Fourteen of these in every craft, 700,000 a year, join 1.3 mm carbon rods to the two wheels of a light rolling cage, and a user must be able to put a rod in and take it out again with fingers. The wheel's socket is a round hole 9.5 mm long, entered from the rod's side through a funnel, that narrows from 2.9 to 2.65 mm; its entry face is 4 mm across, and the far face is flat. The rod's axis lies 2.3 mm inside the circle on which the wheel rolls, which nothing may cross, and a side knock on a wheel puts about 5 N along each rod.

Snapping in and out needs a tough, springy plastic, so this is moulded nylon. The shank follows the socket's taper, from 2.8 to 2.55 mm, with 0.1 mm of play. A 3.9 mm collar stops it on the entry side and stays inside the rolling circle. A barb catches on the far face with 0.2 mm of float.

The barb is 3.55 mm across and has to pass a 2.65 mm hole, so each prong bends in by almost 0.5 mm. A slot 1.2 mm wide and 5.3 mm long gives that room, at roughly 3% strain. I trim the barbs to 1.1 mm wide; at full width their corners would still catch with the slot closed. The tapered nose finds the funnel.

The rod is bonded 6 mm deep in a 1.38 mm bore, which stops about 1 mm short of the slot, so glue can't reach the prongs. The mould parts along the axis and forms the slot without a slide.

CAD program (OpenSCAD, mm):

```openscad
// Rod end. Bonded on the rod. Its split barb springs through the wheel's socket, and lets go when pinched.

$fn = 96;

GLUE_GAP = 0.08;
LEAD_IN = 0.3;
WEB_T = 1.5;
ROD_D = 1.3;
SOCKET_L = 8;
END_D = 2.8;
END_NECK_D = 2.55;
END_NOSE_D = 2.3;
END_COLLAR_D = 3.9;
END_COLLAR_L = 1.3;
END_BARB = 0.5;
END_BARB_W = 1.1;
END_HEAD_L = 1.3;
END_SLOT_W = 1.2;
END_SLOT_MOUTH = 1.4;
END_SLOT_L = 5.3;
END_BORE_L = 6.05;
END_FLOAT = 0.2;
END_L = SOCKET_L + WEB_T + END_FLOAT + END_HEAD_L;

shank = END_D / 2;
r = END_NECK_D / 2;
neck = END_L - END_HEAD_L;
bore = (ROD_D + GLUE_GAP) / 2;
eps = 0.01;

module body() {
    rotate_extrude()
        polygon([
            [0, -END_COLLAR_L],
            [END_COLLAR_D / 2 - 0.7, -END_COLLAR_L],
            [END_COLLAR_D / 2, -END_COLLAR_L + 0.7],
            [END_COLLAR_D / 2, 0],
            [shank, 0],
            [r, neck],
            [0, neck]
        ]);
}

// Barbed head, narrowed to END_BARB_W
module head() {
    intersection() {
        rotate_extrude()
            polygon([
                [0, neck - eps],
                [r, neck - eps],
                [r, neck],
                [r + END_BARB, neck],
                [r + END_BARB, neck + 0.3],
                [END_NOSE_D / 2, END_L],
                [0, END_L]
            ]);
        translate([-END_BARB_W / 2, -END_COLLAR_D / 2, neck - 1])
            cube([END_BARB_W, END_COLLAR_D, END_HEAD_L + 2]);
    }
}

// Round-bottomed slot that widens towards its mouth
module slot() {
    bottom = END_L - END_SLOT_L + END_SLOT_W / 2;
    rotate([90, 0, 90])
        linear_extrude(2 * END_D, center = true) {
            translate([0, bottom])
                circle(d = END_SLOT_W);
            polygon([
                [-END_SLOT_W / 2, bottom],
                [END_SLOT_W / 2, bottom],
                [END_SLOT_W / 2, neck],
                [END_SLOT_MOUTH / 2, END_L],
                [END_SLOT_MOUTH / 2, END_L + eps],
                [-END_SLOT_MOUTH / 2, END_L + eps],
                [-END_SLOT_MOUTH / 2, END_L],
                [-END_SLOT_W / 2, neck]
            ]);
        }
}

// Blind hole for the rod, with a lead-in
module rod_bore() {
    translate([0, 0, -END_COLLAR_L])
        rotate_extrude()
            polygon([
                [0, -eps],
                [bore + 0.12, -eps],
                [bore + 0.12, 0],
                [bore, LEAD_IN],
                [bore, END_BORE_L],
                [0, END_BORE_L]
            ]);
}

difference() {
    union() {
        body();
        head();
    }
    slot();
    rod_bore();
}
```
